The wheel wanted here drives the input sleeve of a robot's wrist reducer. With the sleeve's rear end as zero and backward positive, the sleeve is 59.96 mm outside, 40 mm inside, and has six M5 threads, 12 mm deep, on a 50 mm circle. A 35 mm tube turns inside it and continues to the rear. The driving pinion has 25 teeth of module 1.25, stands 80 mm off the axis, and reaches from −4 to +12 mm. The reducer's case begins at −8 mm, and another gear turns from +14 mm. The pinion brings 19 Nm peak at 5,000 rpm, in gear oil, and reverses often. Yearly need: 1,500.

An 80 mm centre distance and module 1.25 give 128 teeth in all, so the wheel has 103. It multiplies the torque by 4.12, to 78 Nm.

The teeth are 14 mm wide, 1 mm inside the pinion at each end. A ground 60 mm recess, 3 mm deep, centres the wheel on the sleeve, and a 7 mm web lies against the sleeve's end. Six M5 screws at about 8 kN hold 144 Nm by friction. Their heads sit in a 62 mm recess and stand only 1 mm proud, 2 mm clear of the gear behind. The 40 mm bore lets the inner tube through.

Eight 20 mm holes take off about 0.28 kg, nearly a quarter, which helps a wheel that reverses often.

It is turned from tempered 42CrMo4. The teeth are finish-hobbed true to the ground bore and plasma nitrided, which hardens the flanks without a distorting quench.

CAD program (CadQuery, mm):

```python
"""A4 wheel. z runs forward from the wrist's centre; the sleeve's rear end, the brief's zero, lies at z = -430."""

import math
import cadquery as cq

LEAD = 0.5  # lead-in chamfer
CLEAR = {3: 3.4, 4: 4.5, 5: 5.5, 6: 6.6, 8: 9, 10: 11, 12: 13.5, 16: 17.5, 20: 22, 24: 26}


def polar(r, degrees):
    return r * math.cos(math.radians(degrees)), r * math.sin(math.radians(degrees))


def drilled(z, d, depth, circle, count):
    """Drills on a bolt circle, half a step off the x axis."""
    return (
        cq.Workplane("XY", origin=(0, 0, z))
        .polarArray(circle / 2, 180 / count, 360, count)
        .circle(d / 2)
        .extrude(depth)
    )


def tooth_corners(module, count, thin=0.0, angle=20, depths=(-1.25, 1)):
    """Flanks of involute teeth, each from root to tip or back; thin comes off the tooth's thickness; depths: root and tip from the pitch circle, in modules."""
    pitch_r, flanks = module * count / 2, []
    base = pitch_r * math.cos(math.radians(angle))
    root, tip = (pitch_r + depth * module for depth in depths)

    def roll(r):
        a = math.acos(min(base / r, 1))
        return math.tan(a) - a

    def half(r):
        return math.degrees((math.pi * module / 2 - thin) / (2 * pitch_r) + roll(pitch_r) - roll(r))

    radii = [root + (tip - root) * k / 4 for k in range(5)]
    for k in range(count):
        flanks.append([polar(r, k * 360 / count - half(r)) for r in radii])
        flanks.append([polar(r, k * 360 / count + half(r)) for r in radii[::-1]])
    return flanks


def teeth(flanks, z0, z1):
    """The toothed prism, with straight lands between the flanks."""
    profile = cq.Workplane("XY", origin=(0, 0, z0)).moveTo(*flanks[0][0])
    for k, flank in enumerate(flanks):
        if k:
            profile = profile.lineTo(*flank[0])
        profile = profile.spline(flank[1:], includeCurrent=True)
    return profile.close().extrude(z1 - z0)


INPUT_MODULE, BACKLASH = 1.25, 0.05
WHEEL_TEETH = 103
WHEEL_D = INPUT_MODULE * (WHEEL_TEETH + 2)
SLEEVE_D, SLEEVE_BORE = 60, 40  # the A4 reducer's hollow input: outside, bore
RECESS_D = 62
A4_WHEEL_BOLTS = (5, 50, 6)
A4_WHEEL_FACE = (-441, -427)
A4_WEB = (-437, -430)
LIGHTENING = (20, 92, 8)

rear, front = A4_WHEEL_FACE
web_rear, web_front = A4_WEB
tip_r = WHEEL_D / 2
over = 1  # the blank stands proud of the teeth, its end cones carried on outwards

blank = (
    cq.Workplane("XZ")
    .polyline([
        (tip_r - LEAD, rear),
        (tip_r + over, rear + LEAD + over),
        (tip_r + over, front - LEAD - over),
        (tip_r - LEAD, front),
        (SLEEVE_D / 2 + LEAD, front),
        (SLEEVE_D / 2, front - LEAD),
        (SLEEVE_D / 2, web_front),
        (SLEEVE_BORE / 2 + LEAD, web_front),
        (SLEEVE_BORE / 2, web_front - LEAD),
        (SLEEVE_BORE / 2, web_rear + LEAD),
        (SLEEVE_BORE / 2 + LEAD, web_rear),
        (RECESS_D / 2, web_rear),
        (RECESS_D / 2, rear + LEAD),
        (RECESS_D / 2 + LEAD, rear),
    ])
    .close()
    .revolve(360, (0, 0, 0), (0, 1, 0))
)

screw, screw_circle, screw_count = A4_WHEEL_BOLTS
window, window_circle, window_count = LIGHTENING

result = (
    blank
    .intersect(teeth(tooth_corners(INPUT_MODULE, WHEEL_TEETH, BACKLASH), rear - 1, front + 1), clean=True)
    .cut(drilled(web_rear, CLEAR[screw], 8, screw_circle, screw_count))
    .cut(drilled(rear, window, 15, window_circle, window_count))
)
```
